Aluminium chips fall on a rack, and a jet of air must clear them before the pinion meets them. This cap closes the pinion's housing and brings the air in.
- Housing end: a half-round of 92 mm, carried on 92 mm wide to a flat 18 mm from the axis on the rack's side. Its bore is 82 mm and opens through that flat.
- Fixing: one M4 x 12 button screw from the housing's back, seated 45.2 mm from the axis, and M4 set screws from both sides, all 5.5 mm inside the end.
- Air: an elbow with an M5 stud 4 mm long, 28 mm to the left of the axis, seen from outside with the rack below, and 4 mm away from the rack.
- The pinion's parts end 32 mm inside.
- The flat lies on a plate, which the cap must not touch. The pinion, 10 mm wide, reaches the rack through a window in this plate, 76 mm wide and from 35 to 59 mm inside the end.
- 10 a year.

A 5 mm face plate follows the housing's outline and takes the elbow's 4 mm stud in a plain M5 thread. From a bare port the air would fill the housing and leave mainly through the opening at the rack, where the chips lie. That is no jet: at 6 bar the elbow's bore of about 2.4 mm passes 6 l/s at most, and through the 10 cm² left open beside the pinion that is a draught of 6 m/s. So the port leads into a blow tube, 3 mm outside and 2 mm inside, held in a boss 8 mm across and 6 mm high. The tube's mouth lies 36 mm inside the housing's end and 16 mm from the axis, straight between axis and rack and square to the rack, so that the jet passes between pinion and plate and spreads along the rack both ways. With 0.9 bar or more at the mouth, the air leaves it at the speed of sound, some 310 m/s. Over the 21 mm to the rack a free jet keeps about 6 x 2 / 21 of that, or 180 m/s; plate and pinion take some of it, but leave far more than a draught.

The tube is bent twice, to a radius of 6 mm, to pass the pinion's screw and washer. It stays 0.8 mm clear of the washer, 1.5 mm of the pinion and 2 mm of the plate, and the cap still goes in straight.

The fixings come from the sides, so the cap needs a spigot for them to hold. It is 81.8 mm across, 0.1 mm clear all round, and 11 mm long, which puts the screws in its middle. Its ring is 7.9 mm thick, so the M4 screw has almost 8 mm of thread. Inside the ring, 66 mm stays open for the blow tube and its boss. On its own the boss would stand only 0.7 mm from the ring, too little for a cutter, so the two are joined there. The joint's corners may keep the cutter's radius.

Plate and spigot are cut off 0.5 mm short of the housing's flat, to keep them off the plate below. The cap is 6061-T6, milled in two set-ups, with the side thread drilled in a jig. The tube is soft copper, which takes the tight bends. It is bonded 4.4 mm deep into its boss with retaining compound, while a gauge holds its mouth in place; 6 bar pushes on it with only 4 N.

CAD program (build123d, mm):

```python
"""Left housing cap."""

from build123d import *

ROLLER_HUB = 16
CAR_T = 12
MODULE = 2
PINION_TEETH = 38
PINION_R = MODULE * PINION_TEETH / 2
HOUSING_D = 92
HOUSING_BORE = 82
HOUSING_SEAT = PINION_R - ROLLER_HUB / 2 - CAR_T
CAP_T, CAP_PORT, CAP_SPIGOT, CAP_WALL = 5, (4, -28), 11, 8
PORT_RUNOUT = 1.6  # the port's tap drill goes two pitches deeper than its thread
BOSS_D, BOSS_H = 8, 6
TUBE_D, TUBE_BORE, TUBE_BEND = 3, 2, 6
TUBE_CORNERS = [(*CAP_PORT, 0), (*CAP_PORT, 10), (-11, 0, 36), (-16, 0, 36)]  # from the port to the mouth, past the pinion's screw
LOW, HIGH = (Align.CENTER, Align.CENTER, Align.MIN), (Align.CENTER, Align.CENTER, Align.MAX)
SIDES = {"+Z": (0, 0, 0), "-Z": (180, 0, 0), "+X": (0, 90, 0), "-X": (0, -90, 0), "+Y": (-90, 0, 0), "-Y": (90, 0, 0)}


def facing(side, points):
    """Places on a face that looks to that side."""
    return [Location(tuple(point), SIDES[side]) for point in points]


def level(points, z):
    return [(x, y, z) for x, y in points]


def drill(side, points, d, depth):
    with Locations(*facing(side, points)):
        Cylinder(d / 2, depth, align=HIGH, mode=Mode.SUBTRACT)


def housing_section(plane):
    with BuildSketch(plane) as section:
        Circle(HOUSING_D / 2)
        Rectangle(HOUSING_D, HOUSING_D, align=(Align.MAX, Align.CENTER), mode=Mode.SUBTRACT)
        Rectangle(HOUSING_SEAT, HOUSING_D, align=(Align.MAX, Align.CENTER))
    return section.sketch


def bent(corners, radius):
    """A path through corners, rounded between its ends."""
    points = [Vector(*corner) for corner in corners]
    ways = [(b - a).normalized() for a, b in zip(points, points[1:])]
    start = points[0]
    with BuildLine() as path:
        for corner, a, b in zip(points[1:], ways, ways[1:]):
            cut = radius * (a - b).length / (a + b).length
            Line(start, corner - a * cut)
            TangentArc(corner - a * cut, corner + b * cut, tangent=a)
            start = corner + b * cut
        Line(start, points[-1])
    return path.wire()


with BuildPart() as cap:
    extrude(housing_section(Plane.XY), -CAP_T)
    Cylinder(HOUSING_BORE / 2 - 0.1, CAP_SPIGOT, align=LOW)
    Cylinder(HOUSING_BORE / 2 - CAP_WALL, CAP_SPIGOT, align=LOW, mode=Mode.SUBTRACT)
    split(bisect_by=Plane.YZ.offset(0.5 - HOUSING_SEAT))
    with Locations((*CAP_PORT, 0)):  # the blow tube's boss, joined to the ring
        Cylinder(BOSS_D / 2, BOSS_H, align=LOW)
        Box(BOSS_D, 6, BOSS_H, align=(Align.CENTER, Align.MAX, Align.MIN))
    for d, mode in ((TUBE_D, Mode.ADD), (TUBE_BORE, Mode.SUBTRACT)):  # the blow tube, soft copper, bonded in
        with BuildSketch():
            with Locations(CAP_PORT):
                Circle(d / 2)
        sweep(path=bent(TUBE_CORNERS, TUBE_BEND), mode=mode)
    drill("+X", [(HOUSING_BORE / 2, 0, CAP_SPIGOT / 2)], 4, CAP_WALL + 1)
    drill("+Z", level([CAP_PORT], 0), 5, CAP_T)
    drill("+Z", level([CAP_PORT], PORT_RUNOUT), 4.2, CAP_T + PORT_RUNOUT)

result = cap.part
```
